Between a tilting camera barrel and the right cheek of a small drone's nose there is a gap to line, and the barrel needs its bearing and friction there. Take the tilt axis as datum, in mm, x outward to the right, y rearward, z up. The barrel's flank is at x 9.15; from it come a 4 mm axle ending at x 12.4, with an O-ring 4 × 1.5 on it, and a 3 mm stop pin ending at x 10.3, which stands 7.4 above the axis when the camera is level and must travel 90° forward. Seen from the side, the barrel is 11.5 in radius, but its top rear is filled out to a rounded shoulder, along a straight line from y 9.8, z 6.1 to y 6.5, z 11.35. The cheek's face is at x 10.5, with an open-topped fork behind it, 8.6 wide, its floor 4.2 below the axis. A bulkhead at y 8.9 and the roof's edge at y 8.5 close the rear, where a matching left half meets this one at the drone's middle. The lining's rim follows the nose's outline, just inside the skin. The set angle must hold in flight, in 100,000 drones a year; camera and barrel are lowered in with the lining already on.

The room from 9.15 to 10.5 mm allows a lining 1 mm thick, with 0.25 mm to the barrel and 0.1 mm to the cheek. All its features lie along the axle, so an ABS moulding draws off that way without slides.

An eight-sided key, 8.4 mm across flats, stands out to x 12.5 and drops into the 8.6 mm fork. Its flats keep the lining from turning with the barrel, and its length makes room for the bearing.

The O-ring sits in a 6.4 mm bore, 2.1 mm deep. Between bore and axle its 1.5 mm cord has 1.2 mm, a squeeze of 20% that doesn't depend on side play. It holds the angle, and also keeps the lining on the axle during assembly. Beyond it, a 4.2 mm hole carries the axle.

A curved slot 3.4 mm wide gives the stop pin exactly 90°. The outer edges are chamfered 0.3 mm to enter between the cheeks, and a strip at the top rear reaches the middle. Without draft, this strip would drag in the mould over the 9.4 mm that it stands out from the lining. So its front, rear and underside taper by 0.5° toward the middle, which takes 0.08 mm off each at the tip.

The model, in CadQuery:

```python
"""Cradle right. The origin is the drone's, not the tilt axis, which runs along x through PIVOT; x points to the drone's left, so this half lies at negative x."""

import math
import cadquery as cq

BELLY_TOP, SPLIT, CHEEK_SEAM = 22.2, 28.8, 37
BODY = [
    (-68, 51.9, 11.5, 50.9, 14.2, 47.4, 14.8),
    (-54, 53.4, 11.5, 52.2, 14.2, 48.4, 14.8),
    (-40, 53.7, 11.7, 52.1, 14.1, 46.6, 14.6),
    (-26, 53.1, 11.8, 51.2, 14.3, 42.6, 14.8),
    (-12, 51.6, 11.9, 49.6, 15.1, 39.2, 16.2),
    (2, 49.2, 11.8, 47.2, 15.4, 37.4, 16.6),
    (16, 45.9, 11.6, 44.2, 14.8, 36.2, 15.7),
    (30, 42.6, 11.2, 41.1, 14.0, 34.4, 14.6),
    (44, 39.2, 10.7, 37.9, 14.0, 32.8, 14.6),
    (58, 35.5, 10.2, 34.4, 14.0, 31.2, 14.7),
]
CREASE_BLEND, SHOULDER_BLEND = 1.1, 1.9
BELLY_LOW, TAIL = 5, 56.5
UPPER_SIDE = ((-65.55, 15, 0), (TAIL + 1.1, 15, 0), (54, 58, 0), (-25, 58, 0), (-64.9, 52.2, 8.5))
LOWER_SIDE = ((-65.7, 39, 0), (-63, 27.4, 4.5), (-48, 25.8, 1.5), (-35, 13.6, 3), (-20, BELLY_LOW, 4), (52.5, BELLY_LOW, 2.5), (TAIL - 0.3, 12, 2), (TAIL + 0.3, 46, 0), (-65.7, 46, 0))
PIVOT = (0, -52.5, 39.7)
NOTCH_REAR = -44
TILT = 90
AXLE_D = 4
AXLE_PLAY = 0.2
STOP_R = 7.4
STOP_D = 3
CRADLE_IN, LINING, KEY, KEY_END, LEAD_IN = 9.4, 1, 8.4, 12.5, 0.3
GLAND_D = 6.4
GLAND_DEPTH = 2.1
CRADLE_OUT = CRADLE_IN + LINING
NOSE_SEAT = 25.3
BULKHEAD_Y = -43.1


def polar(r, angle):
    """The point at a radius and an angle in degrees."""
    return r * math.cos(math.radians(angle)), r * math.sin(math.radians(angle))


def inset(points, depth):
    """An anticlockwise polygon with every side moved inward."""
    points, out = [cq.Vector(p) for p in points], []
    for k, here in enumerate(points):
        a, b = (here - points[k - 1]).normalized(), (points[(k + 1) % len(points)] - here).normalized()
        out.append(here + cq.Vector(-a.y - b.y, a.x + b.x) * (depth / (1 + a.dot(b))))
    return out


def blended(points, blends, sheet):
    """A polygon with blended corners; a blend of None takes all that its neighbours leave."""
    ends = []
    for k, here in enumerate(points):
        before, after = points[k - 1] - here, points[(k + 1) % len(points)] - here
        blend = before.Length - blends[k - 1] if blends[k] is None else blends[k]
        ends.append((here + before.normalized() * blend, here + after.normalized() * blend))
    outline = sheet.moveTo(ends[-1][1].x, ends[-1][1].y)
    for k, (start, end) in enumerate(ends):
        if (start - ends[k - 1][1]).Length > 1e-6:
            outline = outline.lineTo(start.x, start.y)
        if (end - start).Length > 1e-6:
            outline = outline.bezier([start, points[k], end])
    return outline.wire().val()


def eased(rows, steps=3):
    """More rows between evenly spaced ones, on curves that never overshoot them."""
    rates = [[b - a for a, b in zip(*pair)] for pair in zip(rows, rows[1:])]
    slopes = [rates[0], *([2 * p * q / (p + q) if p * q > 0 else 0 for p, q in zip(*pair)] for pair in zip(rates, rates[1:])), rates[-1]]
    cubic = lambda t, a, b, p, q: (1 - t) ** 2 * ((1 + 2 * t) * a + t * p) + t * t * ((3 - 2 * t) * b + (t - 1) * q)
    return [[cubic(i / steps, *v) for v in zip(rows[k], rows[k + 1], slopes[k], slopes[k + 1])] for k in range(len(rates)) for i in range(steps)] + [rows[-1]]


def spine(depth=0.0):
    sections = []
    for y, crown, crease_x, crease_z, shoulder_x, shoulder_z, half in eased(BODY):
        foot = (half + (half - shoulder_x) * (SPLIT - BELLY_TOP) / (shoulder_z - SPLIT), BELLY_TOP - depth)
        left = [foot, (shoulder_x, shoulder_z), (crease_x, crease_z)]
        outline = inset([*left, (0, 2 * crown - crease_z), *((-x, z) for x, z in reversed(left))], depth)
        blends = [0, SHOULDER_BLEND - depth / 2, CREASE_BLEND - depth / 2]
        sections.append(blended(outline, [*blends, None, *reversed(blends)], cq.Workplane("XZ", origin=(0, y, 0))))
    return cq.Workplane(obj=cq.Solid.makeLoft(sections))


def side_outline(side, depth, x):
    blends = [max(b - depth / 2, b / 3) for *_, b in side]
    return blended(inset([p[:2] for p in side], depth), blends, cq.Workplane("YZ", origin=(x, 0, 0)))


def lining(side, back, low, high):
    """The part of the lining within a side outline, up to its back edge and between two heights."""
    steps = [(0.15, CRADLE_IN), (0.15, CRADLE_OUT - LEAD_IN), (0.15 + LEAD_IN, CRADLE_OUT)]
    plate = cq.Solid.makeLoft([side_outline(side, *step) for step in steps], True)
    room = cq.Workplane("XY", origin=(0, -80, low)).box(20, back + 80, high - low, centered=False)
    return cq.Workplane(obj=plate).intersect(room)


def make_cradle_left():
    """The black lining of the nose, drawn in place."""
    _, y, z = PIVOT
    rear = NOTCH_REAR - 0.1

    # its back edge bears on the bulkhead below and on the roof above; the outer edge is chamfered to enter between the cheeks
    cradle = lining(LOWER_SIDE, BULKHEAD_Y - LINING / 2, NOSE_SEAT + 0.6, CHEEK_SEAM)
    cradle = cradle.union(lining(UPPER_SIDE, rear, CHEEK_SEAM, 60))

    # the strip at the top rear tapers by 0.5 degrees toward the middle, to leave the mould; the skin trims its top
    low, steps = z + 10.1, [(CRADLE_IN, 0), (0, CRADLE_IN * math.tan(math.radians(0.5)))]
    strip = cq.Solid.makeLoft(
        [
            cq.Wire.makePolygon(
                [cq.Vector(x, rear - LINING + less, low + less), cq.Vector(x, rear - less, low + less), cq.Vector(x, rear - less, 60), cq.Vector(x, rear - LINING + less, 60)],
                close=True,
            )
            for x, less in steps
        ],
        True,
    )
    cradle = cradle.union(cq.Workplane(obj=strip)).intersect(spine(0.1))

    # eight-sided key, bearing, the O-ring's bore and slot for the stop pin; the ring's grip keeps the cradle on its axle
    corner_r = KEY / 2 / math.cos(math.radians(22.5))
    key = (
        cq.Workplane("YZ", origin=(CRADLE_OUT, y, z))
        .polyline([polar(corner_r, 22.5 + 45 * k) for k in range(8)])
        .close()
        .extrude(KEY_END - CRADLE_OUT)
    )
    gland_r, axle_r, lead = GLAND_D / 2, (AXLE_D + AXLE_PLAY) / 2, 0.2
    bore = (
        cq.Workplane("XY", origin=(CRADLE_IN, y, z))
        .polyline([
            (0, 0),
            (0, gland_r + LEAD_IN),
            (LEAD_IN, gland_r),
            (GLAND_DEPTH, gland_r),
            (GLAND_DEPTH, axle_r + lead),
            (GLAND_DEPTH + lead, axle_r),
            (5, axle_r),
            (5, 0),
        ])
        .close()
        .revolve(360, (0, 0), (1, 0))
    )

    spare = math.degrees(AXLE_PLAY / STOP_R)
    start, middle, end = 90 + spare, 90 + TILT / 2, 90 + TILT - spare
    inner, outer = STOP_R - STOP_D / 2 - AXLE_PLAY, STOP_R + STOP_D / 2 + AXLE_PLAY
    slot = (
        cq.Workplane("YZ", origin=(CRADLE_IN, y, z))
        .moveTo(*polar(outer, start))
        .threePointArc(polar(outer, middle), polar(outer, end))
        .tangentArcPoint(polar(inner, end), relative=False)
        .threePointArc(polar(inner, middle), polar(inner, start))
        .tangentArcPoint(polar(outer, start), relative=False)
        .close()
        .extrude(LINING)
    )
    return cradle.union(key).cut(bore).cut(slot)


result = make_cradle_left().mirror("YZ")
```
